Three live copper tongues enter the top of a breaker, and this part covers them. Positions count from the breaker's back plane, its top end face and the centreline.

- Copper, at 30 mm pitch: 14 mm wide, rises forward 2.5 to 5.5 mm above the end face, then turns down into the breaker as a 12 mm tongue. The tongue's front lies 23 mm in front of the plane.
- Each riser passes through a plastic collar 18.6 mm wide, reaching 22.3 mm above the end face and 17 mm forward. Its side away from the breaker is open, 15 mm wide, so the riser can be reached from there.
- Pushing the breaker onto the tongues must not bend the risers away.
- Creepage from copper to the front face: 14 mm. Voltage 600 V AC.
- Fixing points for 3.5 mm tapping screws: 15 mm left and right, 17.1 mm above the end face, driven from the front.
- Room: 92 mm wide, up to 25.5 mm above the end face.
- Seat: the housing's front in the breaker's back plane, 84 mm wide. Beside it, shoulders lie 3 mm further back.
- 20,000 a year.

A touch cover with separate rooms for three phases is a simple open box, moulded in flame-retardant PA6-GF30 and parted at its seating face.

Its depth follows from the creepage: 23 mm to the tongue's front plus 14 mm makes 37 mm. Walls are 1.8 mm. The middle room is 19 mm wide, which overlaps the 18.6 mm collar with 0.2 mm on each side, so there is no straight gap sideways to the copper. On the breaker's side each room has a doorway that the collar fills, and a 13.4 mm notch for the tongue. The side walls overhang the 84 mm seat and leave a 3 mm slit over each shoulder. No finger passes it, and the 17 mm high collar stands between it and the copper.

A rib, 1.6 mm thick at its root and 1 mm at the seat, backs each riser when the breaker is pushed on. With its draft it stands 0.7 to 0.8 mm behind the riser.

Between the rooms, two wells 7.4 mm wide run down to a 3 mm thick seat for the screw heads. They let the screwdriver in, and they put two walls and an air gap between neighbouring phases.

CAD program (build123d, mm):

```python
"""Terminal hood. Shuts each riser in up to the breaker's end face and backs it with a rib.

Forward is -z. The breaker's back plane lies at z = -25, its top end face at y = 74.5 and the centreline at x = 0.
"""

from math import copysign
from build123d import *

DRAFT, WALL, PLAY, EDGE_R = 0.5, 1.6, 0.2, 0.7
BAR_PITCH = 60
LANE_PITCH, MID_WALL_Y = 30, 8
POLES = [(i * LANE_PITCH, MID_WALL_Y + i * BAR_PITCH) for i in (-1, 0, 1)]
LANES = [(x, 0) for x, y in POLES]
GROOVE_X = LANE_PITCH / 2
GROOVES = [(-GROOVE_X, 0), (GROOVE_X, 0)]
WIDTH = 92
FRONT_Z = -25
BREAKER_Y = 74.5
HOOD_SCREWS = [(x, 91.6) for x, y in GROOVES]
CLEAR_D = 3.9
HOOD_WELL_Z = -28
COPPER_W = 14
COPPER_T = 3
COPPER_R = 3
RISER_Y = 77
TONGUE_HEIGHT = 20
TONGUE_W = 12
FLOAT = 0.5
TONGUE_Z = FRONT_Z - TONGUE_HEIGHT
CREEPAGE, HOOD_T, HOOD_END = 14, 1.8, 99.6
SHAFT_W = COPPER_W + 2 * FLOAT
COLLAR_W, COLLAR_Z = SHAFT_W + 2 * HOOD_T, TONGUE_Z + COPPER_R
CHAMBER_W, HOOD_Z = COLLAR_W + 2 * PLAY, TONGUE_Z - COPPER_T - CREEPAGE


def span(size, centre=0):
    return centre - size / 2, centre + size / 2


def grown(limits, by):
    return limits[0] - by, limits[1] + by


def drafted(sketch, z, at, plane=Plane.XY, angle=DRAFT):
    """A sketch extruded from z[0] to z[1] with draft; it has its size at the height 'at'."""
    with BuildPart() as body:
        extrude(plane.offset(z[0]) * sketch, z[1] - z[0], dir=plane.z_dir)
        draft(body.faces() - body.faces().filter_by(plane), plane.offset(at), copysign(angle, z[1] - z[0]))
    return body.part


def pad(x, y, z, at=0, angle=DRAFT):
    """A rectangular pad, rib or pocket."""
    with BuildSketch() as plan, Locations((sum(x) / 2, sum(y) / 2)):
        Rectangle(abs(x[1] - x[0]), abs(y[1] - y[0]))
    return drafted(plan.sketch, z, at, angle=angle)


def post(d, z, round_off=0):
    """A round boss or cored hole."""
    with BuildSketch() as plan:
        Circle(d / 2)
    with BuildPart() as body:
        add(drafted(plan.sketch, z, z[0]))
        if round_off:
            fillet(body.edges().sort_by(Axis.Z)[-1], round_off)
    return body.part


def hood_chambers():
    """A room for each collar, with a doorway that the collar fills and a notch for the tongue."""
    rooms = [span(CHAMBER_W), *[(side * (LANE_PITCH - CHAMBER_W / 2), side * (WIDTH / 2 - HOOD_T)) for side in (-1, 1)]]
    doorways = ((CHAMBER_W, COLLAR_Z - PLAY), (TONGUE_W + 2 * FLOAT + 2 * PLAY, TONGUE_Z - COPPER_T - FLOAT))
    return [*[pad(x, grown((BREAKER_Y, HOOD_END), -HOOD_T), (FRONT_Z, HOOD_Z + HOOD_T), FRONT_Z) for x in rooms],
            *[pad(span(width, x), span(4 * HOOD_T, BREAKER_Y), (FRONT_Z, z), FRONT_Z) for x, y in LANES for width, z in doorways]]


roof, inside_y = HOOD_Z + HOOD_T, grown((BREAKER_Y, HOOD_END), -HOOD_T)
with BuildPart() as hood:
    add(pad(span(WIDTH), (BREAKER_Y, HOOD_END), (FRONT_Z, HOOD_Z), FRONT_Z))
    fillet(hood.edges().group_by(Axis.Z)[0], EDGE_R)
    add(hood_chambers(), mode=Mode.SUBTRACT)
    with Locations(*LANES):
        add(pad(span(WALL), (RISER_Y + COPPER_T + FLOAT, inside_y[1] + 1), (roof, FRONT_Z), roof))
    with Locations(*GROOVES):
        add(pad(span(LANE_PITCH - CHAMBER_W - 2 * HOOD_T), grown(inside_y, -FLOAT), (HOOD_Z, HOOD_WELL_Z), FRONT_Z), mode=Mode.SUBTRACT)
    with Locations(*HOOD_SCREWS):
        add(post(CLEAR_D, (HOOD_WELL_Z, FRONT_Z)), mode=Mode.SUBTRACT)

result = hood.part
```
